- This piece seats one gear rack on the wall of a welded steel box. The wall is 7.9 mm thick and can bow by up to 3 mm after welding.
- Rack: module 4, 1,960.35 mm long. Datum is the line of its fasteners, at mid-length.
- On that line are eight M10 screws at 245 mm pitch and four 10 mm pins at 490 mm pitch, both centred. Each reaches 11.9 mm past the rack's back.
- The rack's back spans from 14 mm behind the line to 24 mm in front, at the tooth tips.
- That back must lie 15.4 mm off the wall, in one plane with the guide rails' seats.
- A neighbouring rail seat begins 44.6 mm behind the line.
- Drive force along the rack: 9 kN standing, 25 kN at peak.
- 40 a year, for indoor use.

The rack needs a flat seat on a wall that isn't flat, so the pad is welded on thick and machined afterwards. It is sawn from 50.8 × 19.05 mm bright flat bar in S355, which welds well to the box. After stress relief it is milled to 15.4 mm together with the rail seats. The 3.65 mm that come off exceed the 3 mm bow.

At 50.8 mm the bar reaches 25.4 mm to each side of the fastener line. It carries the rack's whole back and stays 19 mm clear of the next seat.

The eight M10 threads go right through and take 11.9 mm of screw. The thin wall alone would give 7.9. Four pin holes of 9.97 mm lie on the same line. They are reamed through rack and pad together, once the rack is aligned and screwed down: reamed apart, holes spread over 1,470 mm wouldn't line up for a press fit. The pins take the drive force: 25,000/(4 × 78.5) = 80 MPa in shear. The pad is painted with the box, its seat masked.

The model, in build123d:

```python
"""Short rack pad. The origin is at one end of the fastener line, on the wall's side; the brief's datum, at mid-length, is at x = 980.18."""

import math
from build123d import *

def row(length, pitch, y=0.0):
    count = int((length - 30) // pitch) + 1
    return [(length / 2 + (k - (count - 1) / 2) * pitch, y) for k in range(count)]


MODULE = 4
RACK_TEETH = 156
TOOTH = math.pi * MODULE
RACK_LENGTH = RACK_TEETH * TOOTH
RACK_PITCH = RACK_LENGTH / 8
RACK_PIN_SEAT = 9.97
SHORT_PAD_T = 15.4
SHORT_PAD = 50.8
DOWN = (Align.CENTER, Align.CENTER, Align.MAX)


def level(z):
    return Plane.XY.offset(z)


def bore(plane, points, d, depth):
    with Locations(plane), Locations(*points):
        Cylinder(d / 2, depth, align=DOWN, mode=Mode.SUBTRACT)


def outline(points, radius=0):
    with BuildSketch() as sketch:
        area = sum(a[0] * b[1] - b[0] * a[1] for a, b in zip(points, [*points[1:], points[0]]))
        Polygon(*(points if area > 0 else points[::-1]), align=None)
        if radius:
            fillet(sketch.vertices(), radius)
    return sketch.sketch


def panel(w, h, radius=0, at=(0, 0)):
    return outline([(at[0] + i * w / 2, at[1] + j * h / 2) for i, j in ((-1, -1), (1, -1), (1, 1), (-1, 1))], radius)


def plate(shape, t, cuts=(), holes=()):
    """A flat plate on z = 0, with its windows and its through holes (points, diameter)."""
    with BuildPart() as part:
        extrude(shape, t)
        for cut in cuts:
            extrude(cut, t, mode=Mode.SUBTRACT)
        for points, d in holes:
            bore(level(t), points, d, t)
    return part.part


def bar(length, w, t, holes=()):
    """A length of flat bar along x, lying on z = 0."""
    return plate(panel(length, w, at=(length / 2, 0)), t, holes=holes)


length = RACK_LENGTH
w = SHORT_PAD
t = SHORT_PAD_T

result = bar(length, w, t, [(row(length, RACK_PITCH), 10), (row(length, 2 * RACK_PITCH), RACK_PIN_SEAT)])
```
